- The face to which users bolt grippers on a robot arm, and change them often.
- Datum: the tool face; depths run inward.
- Tool side to ISO 9409-1-50-4-M6: Ø63 h8 rim, Ø31.5 H7 recess, four M6 on Ø50, one 6 mm H7 pin hole.
- A lip seal runs on the Ø63 rim from 7.9 to 10.9.
- Inner end: the hub of a force sensor, Ø34, with its face at 29.4. It has an 8 mm centre hole, four M5 threads on Ø20 and a hole for a 5 mm dowel, 12 mm from the axis and midway between two of the threads. All load must pass through this hub.
- The sensor's outer ring and wiring, round the hub, mustn't be touched. Nor must the plugs and leads of two sockets in the side: the plugs lie from 13.9 inward and reach to 30.5 mm from the axis, and a lead passes 17.4 mm from it.
- Up to 70 Nm of bending or torque.
- Water jets from outside. Yearly need: 1,500.

All the load has to reach a Ø34 hub, so the plate is a disc on a stem. The disc is Ø63 and 11.4 mm thick, enough for the seal's track and for M6 threads 7.5 mm deep that don't break through. The stem is Ø32 and stays clear of the sensor's ring and wires. The disc's back stays 2.5 mm clear of the sockets' plugs.

At 70 Nm the stem bears about 26 MPa where the screw and dowel holes weaken it, and 30 at its root, where the Ø9 counterbores end. The sharp corner there may treble that to 90, still under the 160 MPa or so that 7075-T6 stands in lasting alternate bending. The material is 7075-T6 for the sake of the M6 threads, which see many gripper changes. The plate is turned, then drilled and tapped.

Four M5 screws run down through the stem into the hub. Their heads sit in counterbores, 0.4 mm below the floor of the 6 mm deep recess, so a gripper's spigot never meets them. The screws must have a sealing coat under the head, because their holes lead past the lip seal to the sensor. A Ø8 pilot, 3 mm long, centres the plate on the hub, and the dowel, pressed 6.5 mm deep into the stem, fixes its angle.

The model, in CadQuery:

```python
"""Tool plate. The tool face lies at z = -64.4, and z rises inward."""

import math
import cadquery as cq

PITCH = {2: 0.4, 2.5: 0.45, 3: 0.5, 4: 0.7, 5: 0.8, 6: 1}
CLEAR = {2: 2.4, 2.5: 2.9, 3: 3.4, 4: 4.5, 5: 5.5, 6: 6.6, 8: 9}
HEAD = {2: 3.8, 2.5: 4.5, 3: 5.5, 4: 7, 5: 8.5, 6: 10}
LEAD_IN = 0.5
TOOL_FACE = 64.4
ISO_RIM, ISO_RECESS, ISO_RECESS_DEPTH, ISO_CIRCLE, ISO_SCREW, ISO_PIN = 31.5, 15.75, 6, 25, 6, 6  # ISO 9409-1-50-4-M6
TOOL_HEAD, TOOL_STEM, TOOL_PILOT, TOOL_CIRCLE, TOOL_SCREW = 53, 16, 4, 10, 5
SENSOR_SEAT = 27
SENSOR_THICK = 8
TOOL_DOWEL = 5
TOOL_DOWEL_DEPTH = 6.5
TOOL_DOWEL_AT = (12, 45)


def tapped(d, z, depth):
    """A blind thread from z, upward or (with a negative depth) downward, with its tap drill and the drill's point."""
    pitch, way = PITCH[d], math.copysign(1, depth)
    core, end = (d - pitch) / 2, z + depth + way * 2 * pitch
    tip = end + way * core * math.tan(math.radians(20))
    return (
        cq.Workplane("XZ")
        .polyline([(0, z), (d / 2, z), (d / 2, z + depth), (core, z + depth), (core, end), (0, tip)])
        .close()
        .revolve(360, (0, 0), (0, 1))
    )


hub = -SENSOR_SEAT - SENSOR_THICK

# Rim, stem and pilot
part = (
    cq.Workplane("XY", origin=(0, 0, -TOOL_FACE))
    .circle(ISO_RIM)
    .extrude(TOOL_FACE - TOOL_HEAD)
    .faces("<Z").edges().chamfer(0.8)
    .faces(">Z").edges().chamfer(LEAD_IN)
    .faces(">Z").workplane()
    .circle(TOOL_STEM)
    .extrude(TOOL_HEAD + hub)
    .faces(">Z").edges().chamfer(LEAD_IN)
    .faces(">Z").workplane()
    .circle(TOOL_PILOT)
    .extrude(3)
    .faces(">Z").edges().chamfer(LEAD_IN)
)

# Recess, pin hole and screw holes, from the tool face
part = (
    part.faces("<Z").workplane()
    .hole(2 * ISO_RECESS, ISO_RECESS_DEPTH)
    .faces("<Z").edges(cq.selectors.RadiusNthSelector(0)).chamfer(LEAD_IN)
    .faces("<Z").workplane()
    .pushPoints([(ISO_CIRCLE, 0)])
    .hole(ISO_PIN, 7)
    .faces("<Z").workplane()
    .polarArray(TOOL_CIRCLE, 0, 360, 4)
    .cboreHole(CLEAR[TOOL_SCREW], HEAD[TOOL_SCREW] + 0.5, TOOL_FACE - TOOL_HEAD)
)

threads = (
    cq.Workplane("XY")
    .polarArray(ISO_CIRCLE, 45, 360, 4)
    .eachpoint(tapped(ISO_SCREW, -TOOL_FACE, 7.5).val(), useLocalCoordinates=True)
)
dowel = (
    cq.Workplane("XY", origin=(0, 0, hub))
    .polarArray(*TOOL_DOWEL_AT, 360, 1)
    .circle(TOOL_DOWEL / 2)
    .extrude(-TOOL_DOWEL_DEPTH)
)

result = part.cut(threads).cut(dowel)
```
